A servo motor reads its angle with a sensor on a round board over a magnet on the shaft. This part holds the board. Take the rear shield's deck as zero, rearward positive, on the shaft's axis.

The deck has a 20 mm bore for centring and M3 threads at 26 each side on the x axis. The magnet's hub, 15 across, turns inside and ends at 8.5. The board is 36 across and 1.6 thick. Its underside must lie at 10.7, and three 2.2 mm thread-forming screws hold it on radius 14.2 at 30, 150 and 270 degrees. Loose leads run round the outside from radius 23, 5 or more above the deck. An earth terminal 6 across sits on the deck at radius 26, 30 degrees.

There is no load but vibration and the pull of plugging in a lead. It gets to about 100 C. We need 60,000 a year.

The sensor has to sit over the magnet, so the part centres itself in the deck's bore and doesn't rely on its screws. A pilot 19.78 across and 2 long does that with 0.11 of play a side. Its own bore of 16.6 clears the turning hub by 0.8.

From there it is a cup 39 across, inside the leads. The board rests on a ledge at 10.7, and a lip 1.2 high centres its edge. Three posts take the screws in pilot holes 1.8 across and 6 deep. A rib 1.4 thick ties each post to the wall, so it doesn't lean when a lead is plugged in.

Two ears 8 wide and 2 thick reach out to the M3 screws and leave the earth terminal free. I mould it in PBT-GF30, which stays stiff at 100 C and needs no machining. The core forms cup and bore in one draw.

CAD program (build123d, mm):

```python
"""Encoder carrier."""

from math import cos, radians, sin
from build123d import *

LEAD_IN = 0.4
M3_CLEAR = 3.4
PILOT_D = 20
SHIELD_BOSS_R = 26
CARRIER_H, CARRIER_T, CARRIER_D, CARRIER_LIP, PILOT_L = 10.7, 2, 39, 1.2, 2
ENCODER_D = 36
POST_R = 14.2
POST_ANGLE = 30
TAPPING_PILOT = 1.8


def polar(r, angle):
    return r * cos(radians(angle)), r * sin(radians(angle))


CARRIER_SCREWS = [(SHIELD_BOSS_R, 0), (-SHIELD_BOSS_R, 0)]
POSTS = [polar(POST_R, POST_ANGLE + 120 * k) for k in range(3)]
ON_Z = (Align.CENTER, Align.CENTER, Align.MIN)


def half_section(corners, rounds=None):
    """Half section of a round piece from its (diameter, z) corners; rounds gives some of them a radius."""
    with BuildSketch(Plane.XZ) as section:
        Polygon(*[(d / 2, z) for d, z in corners], align=None)
        for k, r in (rounds or {}).items():
            fillet(section.vertices().sort_by_distance((corners[k][0] / 2, corners[k][1]))[0], r)
    return section.sketch


top, bore = CARRIER_H + CARRIER_LIP, PILOT_D - 3.4
with BuildPart() as carrier:
    revolve(half_section([(bore, -PILOT_L), (PILOT_D - 0.8, -PILOT_L), (PILOT_D - 0.22, LEAD_IN - PILOT_L), (PILOT_D - 0.22, 0), (CARRIER_D, 0), (CARRIER_D - 0.4, top), (ENCODER_D + 0.4, top), (ENCODER_D + 0.2, CARRIER_H),
                          (CARRIER_D - 4.4, CARRIER_H), (CARRIER_D - 4.8, CARRIER_T), (bore + 0.2, CARRIER_T)], {9: 0.8}))
    with BuildSketch():
        SlotCenterToCenter(2 * SHIELD_BOSS_R, 8)
        Circle(CARRIER_D / 2 - 1, mode=Mode.SUBTRACT)
    extrude(amount=CARRIER_T, taper=1)
    with Locations(*CARRIER_SCREWS):
        Hole(M3_CLEAR / 2)
    with Locations(*POSTS):
        Cone(2.3, 2.1, CARRIER_H, align=ON_Z)
    with BuildSketch():
        with PolarLocations(POST_R + 2.5, 3, POST_ANGLE):
            Rectangle(3, 1.4)
    extrude(amount=CARRIER_H - 1, taper=1)
    with Locations(*[(*at, CARRIER_H) for at in POSTS]):
        Hole(TAPPING_PILOT / 2, 6)

result = carrier.part
```
